This piece carries a two-disc track sprocket on the shaft of a gearmotor. All distances run outward from the gearbox face. The shaft is 6 mm, 5.4 mm over a flat on its last 12 mm, and ends at 21 mm; a fixed 12 mm boss round it ends at 6 mm. The inner disc lies from 13.6 to 15.6 mm and has a D-shaped bore, 12.2 mm with the flat 5.3 mm from the axis. The outer disc's inner face lies at 43.6 mm, and that disc has a 4.3 mm centre hole. Peak torque is 1.0 N m in both directions, with 40 N of track pull midway between the discs. The sprocket must come to its place without measuring, and come off again with hex keys. Yearly quantity: 2,000.

The shaft's end is the only sure stop, so the 6 mm bore ends in a step, 14 mm deep: pushed home, the hub starts at 7 mm, 1 mm clear of the boss, and ends at 43.6 mm, where the outer disc seats. That makes it 36.6 mm long. It is turned from 12 mm 6061-T6 bar, with the bore reamed.

The wall round the shaft is 3 mm, which just hides a 3 mm long M3 set screw. Two of them stand 3.8 mm from the inner end, a quarter turn apart, one on the shaft's flat to carry the torque and one to take out the play.

A flat milled 5.2 mm from the axis starts 0.3 mm before the inner disc and drives it. The outer end is tapped M4, 15.5 mm deep, for the screw that clamps the outer disc.

CAD program (FreeCAD, mm):

```python
"""Hub. z = 0 is its inner end, 7 mm out from the gearbox face, and +z points outward.
HUB_START counts from the outer face of the 2 mm side plate that the gearbox is screwed to."""

import FreeCAD as App
import Part
from FreeCAD import Vector

M4_CORE = 3.3
PLATE_Y = 120
BOSS_L = 6
SHAFT_D = 6
SHAFT_L = 21
PLATE_T = 2
DISC_T = 2
WHEEL_GAP = 17
FLANGE_T = 0.6
AXLE_SHOULDER = 16.5
WHEEL_W = WHEEL_GAP + 2 * DISC_T
TRACK_Y = PLATE_Y + AXLE_SHOULDER + FLANGE_T + WHEEL_W / 2
SPROCKET_GAP = 28
HUB_D = 12
HUB_GAP = 1
HUB_CHAMFER = 0.4
HUB_THREAD = 15.5
HUB_START = BOSS_L - PLATE_T + HUB_GAP
HUB_BORE_L = SHAFT_L - BOSS_L - HUB_GAP  # pushed home on the shaft's end, the sprocket is in line with the wheels
HUB_FLAT, HUB_FLAT_START = 5.2, 6.3  # drives the inner disc
SET_SCREW_D = 3
SET_SCREW_AT = 3.8
HUB_L = TRACK_Y + SPROCKET_GAP / 2 - PLATE_Y - HUB_START

hub = Part.makeCylinder(HUB_D / 2, HUB_L)
hub = hub.cut(Part.makeCylinder(SHAFT_D / 2, HUB_BORE_L))  # H7, for the 6 mm D shaft
rims = [e for e in hub.Edges if isinstance(e.Curve, Part.Circle)
        and (e.Curve.Radius > SHAFT_D / 2 + 0.01 or e.Curve.Center.z < 1)]
hub = hub.makeChamfer(HUB_CHAMFER, rims)
hub = hub.cut(Part.makeCylinder(M4_CORE / 2, HUB_L + 2, Vector(0, 0, -1)))
hub = hub.cut(Part.makeCylinder(2, HUB_THREAD, Vector(0, 0, HUB_L - HUB_THREAD)))
for direction in (Vector(0, 1, 0), Vector(-1, 0, 0)):
    hub = hub.cut(Part.makeCylinder(SET_SCREW_D / 2, HUB_D, Vector(0, 0, SET_SCREW_AT), direction))
hub = hub.cut(Part.makeBox(HUB_D, HUB_D, HUB_L, Vector(-HUB_D / 2, HUB_FLAT, HUB_FLAT_START)))

result = hub
Part.show(result)
```
